- Turning race of a robot joint's output bearing; it also takes the bolts of the gear's output ring and the arm link. Heights z from the joint's rear face, angles from +x.
- Rollers: 48 of Ø3 on a Ø56.4 circle at z 50.2, axes at 45°.
- Fixed race: bore Ø57.1. Lip seal for a Ø56.4 shaft, z 54.4–56.
- Gear's output ring: seats on z 65, ground pilot Ø45.79 down to z 60.2; its nose below carries a 0.8 cord O-ring, which needs 1.3 of height.
- Flexing gear cup inside: Ø43.4 at most; its thin diaphragm runs outward below the ring, top at z 45.75.
- Bolts: twenty M3, Ø50.5 circle, every 18° from 0°; up to 7 may enter. Dowels Ø2 at 45° and 225°, down to z 60.2.
- Loads: 66 N m torque, 32 N m tilt, 100 N sideways, 41 rpm.
- Greased; 1,500 a year.

Race, seal track and gear pilot must share one axis, so they are ground in one holding. The ring is 100Cr6, turned from tube, tapped, then hardened at the race and polished.

The V race has 45° flanks and a 0.4 mm root radius. Below the seal track the outside steps down from 56.4 to 55.7 mm.

The link bolts thread straight into the ring, which saves a separate carrier. Threads are 7 mm deep and the drill points end at z 56, about 4 mm above the race. Outside each thread 1.45 mm of wall remains; inside, next to the 45.8 mm pilot bore, 0.85 mm.

The pilot bore runs on to z 58.9, 1.3 mm below the gear ring's pilot, and so forms the O-ring's gland. Behind the threads the bore opens from 44 to 48 mm. That takes off about 19 g and leaves 2.2 mm under the race.

The part in CadQuery (millimetres):

```python
"""Inner ring."""

from math import radians, sqrt, tan
import cadquery as cq

EDGE = 0.3  # edge break and lead-in
SPLINE_Z = 65
PITCH = {2: 0.4, 2.5: 0.45, 3: 0.5}
DOWEL_D = 2
LINK_PCD = 50.5
LINK_PLACES = 20
INNER_D = 56.4
RACE_Z = 50.2
ROLLER_D = 3
ROLLER_PCD = 56.4
RACE_PLAY = 0.01  # rollers are chosen by grade to take this up and leave a light preload
RACE_ROOT_R = 0.4
RACE_HALF = (ROLLER_D + RACE_PLAY) / sqrt(2)  # half the diagonal of the square raceway
INNER_LAND_D, INNER_LAND_Z, INNER_END_Z = 55.7, 54, 47
INNER_BORE_D, INNER_RELIEF_D, INNER_RELIEF_Z = 44, 48, 54.5
LINK_THREAD, LINK_DRILL = 7, 8.2  # depth of the M3 holes
OUTPUT_DOWEL_Z = 60.2
SPLINE_PILOT_D = 45.8
CAM_Z = 60.2
GLAND_W = 1.3  # round the circular spline's nose, in the inner ring's pilot bore; its O-ring fills 65 %
GLAND_Z = CAM_Z - GLAND_W


def turned(corners):
    """A turned piece about z from the corners (diameter, z) of its half section."""
    outline = [(d / 2, z) for d, z in corners]
    return cq.Workplane("XZ").polyline(outline).close().revolve(360, (0, 0, 0), (0, 1, 0))


def blind_hole(d, depth, core_d, drill_depth):
    """A hole down from z = 0 that ends in a 118 degree drill point; below a thread or a reamed length it has the drill's size."""
    point = core_d / 2 / tan(radians(59))
    return turned([(0, 0), (d, 0), (d, -depth), (core_d, -depth), (core_d, -drill_depth), (0, -drill_depth - point)])


def tapped_hole(size, depth, drill_depth):
    return blind_hole(size, depth, size - PITCH[size], drill_depth)


def dowel_hole(depth):
    return blind_hole(DOWEL_D, depth, DOWEL_D - 0.1, depth + 0.6)


def on_circle(hole, start_angle, count):
    """Copies of a hole, evenly spaced on the link circle in the top face."""
    return (
        cq.Workplane("XY", origin=(0, 0, SPLINE_Z))
        .polarArray(LINK_PCD / 2, start_angle, 360, count)
        .eachpoint(lambda loc: hole.val().moved(loc), True)
    )


INNER_APEX_D = ROLLER_PCD - 2 * RACE_HALF
INNER_FLANK = (INNER_LAND_D - INNER_APEX_D) / 2
INNER_RING_SECTION = [
    (INNER_RELIEF_D, INNER_END_Z), (INNER_LAND_D, INNER_END_Z), (INNER_LAND_D, RACE_Z - INNER_FLANK),
    (INNER_APEX_D, RACE_Z), (INNER_LAND_D, RACE_Z + INNER_FLANK), (INNER_LAND_D, INNER_LAND_Z - EDGE), (INNER_D, INNER_LAND_Z),
    (INNER_D, SPLINE_Z), (SPLINE_PILOT_D, SPLINE_Z), (SPLINE_PILOT_D, GLAND_Z), (INNER_BORE_D, GLAND_Z),
    (INNER_BORE_D, INNER_RELIEF_Z + (INNER_RELIEF_D - INNER_BORE_D) / 2), (INNER_RELIEF_D, INNER_RELIEF_Z),
]

result = (
    turned(INNER_RING_SECTION)
    # root of the raceway
    .edges(cq.selectors.BoxSelector((-1, -1, RACE_Z - 0.1), (1, 1, RACE_Z + 0.1)))
    .fillet(RACE_ROOT_R)
    # both end faces, inside and outside
    .faces("<Z or >Z")
    .edges()
    .chamfer(EDGE)
    .cut(on_circle(tapped_hole(3, LINK_THREAD, LINK_DRILL), 0, LINK_PLACES))
    .cut(on_circle(dowel_hole(SPLINE_Z - OUTPUT_DOWEL_Z), 45, 2))
)
```
